A battery holder has to be fixed to the wooden roof of a toy without screws or wet glue, 100,000 times a year. The roof is 68 x 22 mm and the holder above it 58 x 31.8 mm, both centred on the same point; the holder weighs up to 55 g with its cells, and children pull cells out of it by hand and may press on it with 50 N. Two leads, 1.2 mm thick, cross between the two surfaces 19 to 29 mm left of the middle, screws with washer heads 1.6 mm high reach just under the holder's ends with their 0.5 mm rims, and the holder's underside has openings that begin 12.4 mm to the front and rear of the centre line.

The joint must stick to bare plywood and to smooth plastic and also hold the two apart, so it is a piece of double-sided foam tape. At 3 mm thick it gives the 1.2 mm leads free passage and lifts the holder over the washer heads.

The outline is 25 x 18 mm. The width leaves 2 mm of roof on each side, so a child can place it by eye, and keeps the adhesive clear of the openings under the holder. The length ends 12.5 mm from the middle, well short of the leads. That gives about 450 mm² of adhesive for a 55 g load; the pull of changing cells is the harder case and needs a test, as does the 50 N press, which puts 0.11 MPa on the foam.

Die cutting from the roll suits a plain shape, and 1 mm corners lift less easily than sharp ones.

CAD program (FreeCAD, mm):

```python
"""Holder pad."""

import FreeCAD as App
import Part
from FreeCAD import Vector

PAD_LENGTH, PAD_WIDTH, PAD_CORNER, PAD = 25, 18, 1, 3

pad = Part.makeBox(PAD_LENGTH, PAD_WIDTH, PAD, Vector(-PAD_LENGTH / 2, -PAD_WIDTH / 2, 0))
corners = [
    e for e in pad.Edges
    if abs(e.Vertexes[0].X - e.Vertexes[1].X) < 1e-6
    and abs(e.Vertexes[0].Y - e.Vertexes[1].Y) < 1e-6
]
pad = pad.makeFillet(PAD_CORNER, corners)

result = pad
Part.show(result)
```
